Pin for the fixed end of a mower's lift cylinder. Take the middle of the cylinder's eye as datum, outward positive.

The eye is 34 wide with a 20 mm bore. A lug stands on each side of it, 12 thick, from 18 to 30, with a 20 mm plain bush. An M6 bolt goes through the middle of the eye, square to the cylinder's line of pull, and has to lock the pin to it. At 49 outward the hook of a tension spring hangs on the pin. Its wire is 3.5 mm and it pulls with up to 330 N, along the cylinder.

The cylinder pulls 22.6 kN, with peaks half as high again when a raised head jolts. The hull is 42 inward of the datum and the moving track 78 outward. Volume: 300 a year.

One turned pin does three jobs: it carries the cylinder, turns with it in the lugs' bushes, and holds the spring.

With the eye's load spread over its 34 mm and the lugs' centres at 24, the bending moment is 11.3 kN × 15.5 mm = 175 N m. The cross hole lies near the neutral axis and costs little, so the stress is 237 MPa, or about 355 at the peaks. Normalised C45 would yield there; quenched and tempered 42CrMo4 does not.

The diameter is 19.96, to slide in 20 mm bores. A 6.6 mm hole through the middle takes the M6 bolt, which makes the pin turn in the bushes and not in the eye. The pin starts 32 inward, 2 past the lug, and ends at 58, 20 short of the track. A groove 6 wide and 10 across its root keeps the spring's hook at 49.

CAD program (CadQuery, mm):

```python
"""Ram base pin."""

import cadquery as cq

CLEAR = {4: 4.5, 5: 5.5, 6: 6.6, 8: 9, 10: 11, 12: 13.5, 16: 17.5, 24: 26}  # ISO 273, medium
RAM_Y = 322
ARM_T = 12
ARM_GAP = 36
LIFT_RAM = dict(bore=50, rod=30, stroke=220, closed=408, pin=20, eye=34)
SPRING_Y = 371

RAM_PIN_R = LIFT_RAM["pin"] / 2 - 0.02


def ram_pin(*outer_end):
    """From the middle of the eye."""
    inner = -ARM_GAP / 2 - ARM_T - 2
    pin = (
        cq.Workplane("XZ")
        .polyline([(0, inner), (RAM_PIN_R - 1, inner), (RAM_PIN_R, inner + 1), *outer_end, (0, outer_end[-1][1])])
        .close()
        .revolve(360, (0, 0, 0), (0, 1, 0))
    )
    return pin.cut(cq.Workplane("XZ").circle(CLEAR[6] / 2).extrude(2 * RAM_PIN_R, both=True))


r, groove = RAM_PIN_R, SPRING_Y - RAM_Y  # the relief spring hooks into the groove

result = ram_pin((r, groove - 3), (5, groove - 3), (5, groove + 3), (r, groove + 3), (r, groove + 8), (r - 1, groove + 9))
```
